The controller of our servo sits at the bottom and the output gear at the top, and it has to know the gear's angle. This part carries a magnet down to it. Zero is the board's top face.

The magnet is a disc, 3 across and 2 high, magnetised across its diameter; its lower face belongs at 1.8. The gear has a 3.00 hole on its axis, from 25.9 up to 29.4. Between the two, the part passes through a fixed 4.2 mm hole that runs from 13.1 to 25.4, and it must never touch it. When the gear is lifted out for repair, this part comes with it, magnet and all. It turns through 180 degrees at up to 600 degrees a second and carries no load.

Steel round the magnet would short its field before it reached the board, so the shaft is brass. C360 turns cleanly, and with no load to carry it needs no more strength.

The lower end is a cup, 4.0 across, which still slips through the 4.2 hole when the gear is lifted. Its pocket is 3.1 by 2 deep: the magnet sits flush, with 0.05 a side for adhesive. Above the cup the stem narrows to 3.6, for 0.3 of clearance all round where it turns inside the fixed hole.

At the top, a 3.02 spigot is pressed into the gear until the shoulder seats, which sets the magnet's height without adjustment. It ends 0.4 short of the hole's end, so it can't bottom first. The whole shaft is 27.2 long. Nothing sets the magnet's direction, so the controller learns the zero once it is assembled.

The part in FreeCAD (millimetres):

```python
"""Sensor shaft. Brings the output's angle down to the board: a spigot above, a cup for the magnet below.

The solid's z = 0 is the cup's lower end, 1.8 above the board's top face.
Names that end in _Z are heights above the servo's base, which lies 4.4 below the board's top face.
"""

import FreeCAD as App
import Part
from FreeCAD import Vector

LEAD_IN = 0.2
PRESS = 0.02  # interference on the diameter, where the hole is ground or reamed
CENTRE_PIN_Z = 22.8
BUSH_L = 2.5
BUSH_PROUD = 0.2
GATE_Z = CENTRE_PIN_Z + BUSH_L - BUSH_PROUD
GATE_H = 2.4
BEARING_W = 2.5
LOWER_BEARING_Z = GATE_Z + GATE_H
POCKET_RELIEF_H = 0.3
MAGNET_POCKET_D = 3.1
MAGNET_H = 2
SENSOR_Z = 6.2
SENSOR_D = 3.6
SENSOR_CUP_D = 4
SENSOR_CUP_H = 3
SENSOR_SEAT_D, SENSOR_SEAT_H, SENSOR_SEAT_Z = 3, 3.5, LOWER_BEARING_Z + BEARING_W + POCKET_RELIEF_H


def half_section(*points):
    """Half of a turned piece, as (diameter, z) corners."""
    corners = [Vector(d / 2, 0, z) for d, z in points]
    return Part.Face(Part.makePolygon(corners + corners[:1]))


c, spigot, shoulder = LEAD_IN, SENSOR_SEAT_D + PRESS, SENSOR_SEAT_Z - SENSOR_Z
top, flare = shoulder + SENSOR_SEAT_H - 2 * c, SENSOR_CUP_D - SENSOR_D
shaft = half_section(
    (0, MAGNET_H), (MAGNET_POCKET_D, MAGNET_H), (MAGNET_POCKET_D, 0), (SENSOR_CUP_D - 2 * c, 0), (SENSOR_CUP_D, c), (SENSOR_CUP_D, SENSOR_CUP_H),
    (SENSOR_D, SENSOR_CUP_H + flare), (SENSOR_D, shoulder), (spigot, shoulder), (spigot, top - c), (spigot - 2 * c, top), (0, top),
).revolve(Vector(0, 0, 0), Vector(0, 0, 1), 360)

result = shaft
Part.show(result)
```
